Background: the hydraulic tank of a drill rig is welded up from a few plates. This one forms the floor and both short ends. Datum: the outer lower edge of the front end, and the tank's middle plane.

- The tank is 1016 long, 350 wide and 830 high under its top frame. Flat walls 8 thick close both long sides.
- It rests on two rails along its long sides, 230 apart inside.
- Rear end: a suction filter body, 96 across, enters 180 up and 55 off the middle, to the rig's left. A ring 180 across and 25 thick, welded on outside, takes its screws and seal.
- Front end: a level glass with two M12 bolts, at 498 and 752 up, 90 off the middle, also to the left.
- Each end has a lifting ring welded on, 765 up. The empty tank, about 300 kg with its filters, hangs from the two. The rear end also carries a 26 kg pressure filter on a welded bracket, from 690 up.
- Drain: a boss of 20 bore under the floor, 100 from the front end.
- It holds about 270 litres of oil, with no pressure but its own head.
- It must not leak. 60 a year.

Every seam on a tank is a possible leak, and the worst place is along the bottom. So floor and ends are one sheet, bent up twice, and no weld crosses from floor to end.

The sheet is 8 mm S235. The oil's head is only 7 kPa, which bends the ends with about 6 MPa. Lifting asks more: with slings at 45 degrees, the empty tank pulls each ring inward with 1.5 kN. On a strip of the end 100 wide, held at both walls 334 apart, that makes 63 N m and about 60 MPa, a quarter of the sheet's yield. So strength doesn't set the thickness. It gives sound welds to the walls and firm ground for filter and fittings. The inside bend radius is 12, which makes 20 outside. The sheet is 334 wide, so it fits between the two side walls.

All holes are lasered in the flat: 100 for the filter body, which leaves 2 mm round it, two of 13.5 for the glass, and 25 at the drain, wider than the boss's bore so that no lip holds back the last oil. At 60 a year, laser and press brake need no tools of their own.

The model, in build123d:

```python
"""Tank trough. The origin is under the middle of the floor; the front end is 508 from it toward +y, and the rig's left is toward -x.
The places of tank and fittings are first given in the whole rig's coordinates."""

import math
from build123d import *

def pm(offset, middle=0):
    return middle - offset, middle + offset


def grid(xs, ys):
    return [(x, y) for x in xs for y in ys]


def polar(radius, angle, at=(0, 0)):
    return at[0] + radius * math.cos(math.radians(angle)), at[1] + radius * math.sin(math.radians(angle))


CLEAR = {6: 6.6, 8: 9, 10: 11, 12: 13.5, 16: 17.5, 20: 22, 24: 26}
SUB = Mode.SUBTRACT
TANK_X, TANK_Y, TANK_Z, TANK_T = (860, 1876), (-465, -115), (950, 1780), 8
TANK_MIDDLE = (sum(TANK_X) / 2, sum(TANK_Y) / 2)
SUCTION, LEVEL_GLASS, GLASS_BOLTS = (-345, 1130), (-380, 1575), grid((0,), pm(127))
DRAIN_X = 960


def top(z):
    return Plane.XY.offset(z)


def radial(angle, radius):
    """A plane that faces away from the z axis; its y is the piece's z."""
    return Plane((*polar(radius, angle), 0), x_dir=(*polar(1, angle + 90), 0), z_dir=(*polar(1, angle), 0))


def plate(thick, outline, radius=0, plane=Plane.XY, mode=Mode.ADD):
    """Extrudes an outline. A corner may carry its own radius as a third number."""
    with BuildSketch(plane) as sketch:
        Polygon(*(corner[:2] for corner in outline), align=None)
        for corner in outline:
            if size := corner[2] if len(corner) > 2 else radius:
                fillet(sketch.vertices().sort_by_distance((*corner[:2], 0))[0], size)
    extrude(sketch.sketch, amount=thick, dir=plane.z_dir, mode=mode)


def strip(thick, radius, line, xs):
    """Bent plate between two x. line: the (y, z) corners of its underside; radius: inside the bends."""
    under = [Vector(*p) for p in line]
    ways = [(b - a).normalized() for a, b in zip(under, under[1:])]
    over = [p + Vector(-a.Y - b.Y, a.X + b.X) * (thick / (1 + a.dot(b))) for p, a, b in zip(under, [ways[0], *ways], [*ways, ways[-1]])]
    rises = [None, *(a.cross(b).Z > 0 for a, b in zip(ways, ways[1:])), None]
    corners = [[(p.X, p.Y, 0 if up is None else radius + thick * (up == outside)) for p, up in zip(face, rises)] for face, outside in ((under, True), (over, False))]
    plate(xs[1] - xs[0], corners[0] + corners[1][::-1], plane=Plane.YZ.offset(xs[0]))


def turned(*profile):
    """The solid of a (diameter, z) profile."""
    with BuildPart() as solid:
        with BuildSketch(Plane.XZ):
            Polygon(*((d / 2, z) for d, z in profile), align=None)
        revolve(axis=Axis.Z)
    return solid.part


def turn(*profile, plane=Plane.XY, points=((0, 0),), mode=Mode.ADD):
    solid = turned(*profile)
    add([plane.location * Pos(*point) * solid for point in points], mode=mode)


def disc(d, z0, z1, bore=0, **where):
    turn((bore, z0), (d, z0), (d, z1), (bore, z1), **where)


def holes(d, points, plane=Plane.XY, depth=None):
    """Through holes, or flat-bottomed ones of that depth under the plane."""
    disc(d, -(depth or 1000), 0 if depth else 1000, plane=plane, points=points, mode=SUB)


half, height = (TANK_X[1] - TANK_X[0]) / 2, TANK_Z[1] - TANK_Z[0]
suction = (TANK_MIDDLE[1] - SUCTION[0], SUCTION[1] - TANK_Z[0])
with BuildPart() as trough:
    strip(TANK_T, 12, [(-half, height), (-half, 0), (half, 0), (half, height)], pm((TANK_Y[1] - TANK_Y[0]) / 2 - TANK_T))
    holes(100, [(-suction[0], suction[1])], radial(270, half), TANK_T)
    holes(25, [(0, TANK_MIDDLE[0] - DRAIN_X)], top(TANK_T), TANK_T)
    holes(CLEAR[12], [(TANK_MIDDLE[1] - LEVEL_GLASS[0], LEVEL_GLASS[1] + z - TANK_Z[0]) for _, z in GLASS_BOLTS], radial(90, half), TANK_T)

result = trough.part
```
